Each of the claw's three fingers needs a pin to turn on, and that pin must also tie the hub together.

Measure from the finger's mid-plane. The finger is 9.8 mm thick with a 7.45 mm eye, and swings through 51°. On each side stands the wing of a separate hub block, from 5.1 to 14.9 mm. Its hole is 7.2 mm, with an 8 mm mouth, 0.8 mm deep, in the outer face. Nothing else stops the two blocks from drifting apart.

The pin goes in last, by a child's hand, from one side and through all three pieces. It should end no further out than the wings' faces. The rack pushes with 11 N as rated and 14 N at its peak, and one finger may have to take it all. We need 150,000 a year, and it must survive being taken out and refitted.

The pin has to pass through three pieces and then hold the outer two together, so both ends carry sprung barbs. It is 29.8 mm long, flush with the wings.

The body is 7.2 mm, a snug fit in the wings, so the turning happens in the finger's 7.45 mm eye. Each end is bored 4.8 mm and slit 3.4 mm wide and 7.5 mm deep. That leaves two tongues, whose barbs reach 7.9 mm across and catch on the ledge in the wing's mouth, with 0.08 mm to spare.

On the way in, each leading tongue bends 0.36 mm at its barb, 6.8 mm from the slit's root, a strain of about 1.5 × 1.9 × 0.36 / 6.8² = 2.2%. Acetal recovers from that many times, and it runs well in the finger. Strength isn't an issue: 14 N midway between the wings bends the hollow body at about 2 MPa. It is moulded lying along its axis, with a core from each end.

The part in CadQuery (millimetres):

```python
"""Finger pin. Its barbs lie in the mouths of two hub blocks and so tie the hub together."""

import math
import cadquery as cq

PITCH, GAP = 10, 0.2  # GAP is the play between two layers
BAR = PITCH - GAP  # section of every rod and frame
DRAFT = 1
SLOPE = math.tan(math.radians(DRAFT))  # SLOPE is the draft of the bore
HOLE = 7.2  # a plain bore, at its waist
MOUTH = 8
MOUTH_DEPTH = 0.8
PLAY = 0.2
JOURNAL = HOLE - PLAY
PIN_BORE, PIN_SLIT, TONGUE_LENGTH, BARB_ARC = 4.8, 3.4, 7.5, 56  # the acetal tongues strain by about 2%


def profile(*points):
    """A half section (radius, height) to revolve about z."""
    return cq.Workplane("XZ").polyline(points).close()


def snap_end(end):
    """The two barbs of a pin that ends at z = end; they spring out in the far mouth of a hole."""
    catch, barb = end - MOUTH_DEPTH + 0.08, MOUTH / 2 - 0.04
    tooth = profile(
        (3, catch), (barb, catch), (barb, catch + 0.15), (JOURNAL / 2 - 0.2, end), (3, end)
    ).revolve(BARB_ARC, (0, 0, 0), (0, 1, 0))
    barbs = cq.Workplane("XY")
    for angle in (0, 180):
        barbs = barbs.add(tooth.rotate((0, 0, 0), (0, 0, 1), angle - BARB_ARC / 2))
    return barbs.combine()


FINGER_PIN = 2 * PITCH + BAR

r, h, bore = HOLE / 2, FINGER_PIN / 2, PIN_BORE / 2
pin = (
    profile((bore - h * SLOPE, 0), (r, 0), (r, h - 1.2), (r - 0.4, h), (bore, h))
    .revolve(360, (0, 0, 0), (0, 1, 0))
    .union(snap_end(h))
    .cut(cq.Workplane("XY", origin=(0, 0, h)).box(PIN_SLIT, BAR, 2 * TONGUE_LENGTH))
    .mirror("XY", union=True)
)

result = pin
```
